- What it does: keeps water out between a plastic connector and the flat aluminium top of a motor housing.
- Groove, in the connector's underside: 1.5 mm wide and 0.95 mm deep. Its centre line is a rectangle of 17.6 × 12.6 mm with corner radii of 2.6 mm.
- Closing: four M2 screws, on 23.2 × 13.7 mm round the same centre, pull the connector down until plastic meets metal.
- Duty: static, IP67, so 1 m of water for half an hour. The housing gets warm in continuous use.
- 20,000 a year.

The groove closes to 0.95 mm, so the height decides the sealing pressure. At 1.2 mm the rubber is squeezed by 0.25 mm, or 21 %, which leaves something for tolerances and set while staying light enough for four M2 screws.

Rubber keeps its volume, so it needs room to spread. A width of 1 mm gives a section of 1.2 mm² in a groove of 1.43 mm², 84 % full. A section as wide as the groove would have nowhere to go and would hold the connector off the metal.

The ring follows the groove's centre line, with 0.25 mm free on each side, so it drops in without stretching. It is compression-moulded in NBR as one closed loop, with no joint to leak. The mould parts at half the height. Any flash then lies on the sides, away from the two faces that seal.

The part in OpenSCAD (millimetres):

```openscad
// Power gasket.

$fn = 96;

POWER_GASKET = [17.6, 12.6, 2.6];
SEAL_SECTION = [1, 1.2];

eps = 0.01;

module rounded_rectangle(length, across, r) {
    offset(r = r)
        square([length - 2 * r, across - 2 * r], center = true);
}

// A band of that width along a rounded rectangle.
module loop(size, width) {
    length = size[0];
    across = size[1];
    r = size[2];
    difference() {
        rounded_rectangle(length + width, across + width, r + width / 2);
        rounded_rectangle(length - width, across - width, r - width / 2);
    }
}

linear_extrude(height = SEAL_SECTION[1])
    loop(POWER_GASKET, SEAL_SECTION[0]);
```
